We need the strip that holds the gasket along each upright side of a refrigerator door and closes the gap between the warm outer skin and the cold inner panel. Measure from the door's outer edge and its inner face.

The door is 1,678 mm high. The skin is 0.6 mm thick and ends flush with the inner face. The panel begins 36 mm in, set back to suit you. Strips of the same section meet yours at the corners. The gasket has a barbed rib, centred 25 mm in: neck 2.8 mm, barb 5.4 mm wide, 5 mm deep. Its lips cover 9 to 36 mm. It pulls with about 1.8 N per 100 mm.

The handle's screws have 8.5 mm heads and are driven from this side, 15 mm in, at 181 mm below and 219 mm above mid-height. The handle may go on either side. A tube lies 9 mm behind the inner face. Foam fills the rest. 2,000 a year.

A constant section over 1.7 m calls for extrusion, and PVC conducts far less heat than a steel bridge from skin to panel would.

The groove has a 3 mm mouth for the 2.8 mm neck. Behind it is a pocket 7 mm wide and 5 mm deep, where the barb opens and holds. With walls of 1.5 mm throughout, the section is 8 mm deep and clears the tube by 1 mm.

At the edge a 6 mm leg lies against the skin. On the other side the strip runs to 48 mm, so it overlaps the panel by 12 mm and covers its cut edge. The ends are mitred.

Four holes of 9.5 mm let the screw heads through. They lie at 181 and 219 mm on both sides of the middle, so one drilled strip fits either side of the door, turned end for end. The gasket's lip hides them, and they just miss the pocket's wall.

CAD program (CadQuery, mm):

```python
"""Long retainer."""

import cadquery as cq

THIN = 0.6
WIDTH = 600
Z_TOP = 1789
X_OUT = WIDTH / 2
GRILLE_TOP = 102
Z_DOOR, Z_DOOR_TOP = GRILLE_TOP + 5, Z_TOP - 4
DOOR_H, Z_DOOR_MID = Z_DOOR_TOP - Z_DOOR, (Z_DOOR + Z_DOOR_TOP) / 2
X_HANDLE, Z_HANDLE = -285, 965
HANDLE_PITCH = 400
ACCESS_D = 9.5
SIDES = (-1, 1)
RETAINER_SECTION = [(THIN, 0), (23.5, 0), (23.5, 1.5), (21.5, 1.5), (21.5, 6.5), (28.5, 6.5), (28.5, 1.5), (26.5, 1.5), (26.5, 0), (48, 0),
                    (48, 1.5), (30, 1.5), (30, 8), (20, 8), (20, 1.5), (2.1, 1.5), (2.1, 6), (THIN, 6)]


def mitred(section, length):
    """One side of a frame, along x."""
    bar = cq.Workplane("YZ").polyline(section).close().extrude(length / 2 + 5, both=True)
    mitre = (
        cq.Workplane("XY")
        .polyline([(-length / 2 - 5, -5), (length / 2 + 5, -5), (0, length / 2)])
        .close()
        .extrude(50, both=True)
    )
    return bar.intersect(mitre)


HANDLE_SCREWS = [Z_HANDLE + s * HANDLE_PITCH / 2 for s in SIDES]
ACCESS_HOLES = [(s * (z - Z_DOOR_MID), X_OUT + X_HANDLE) for z in HANDLE_SCREWS for s in SIDES]  # in a long retainer, either way up

access = cq.Workplane("XY").pushPoints(ACCESS_HOLES).circle(ACCESS_D / 2).extrude(5, both=True)

result = mitred(RETAINER_SECTION, DOOR_H).cut(access)
```
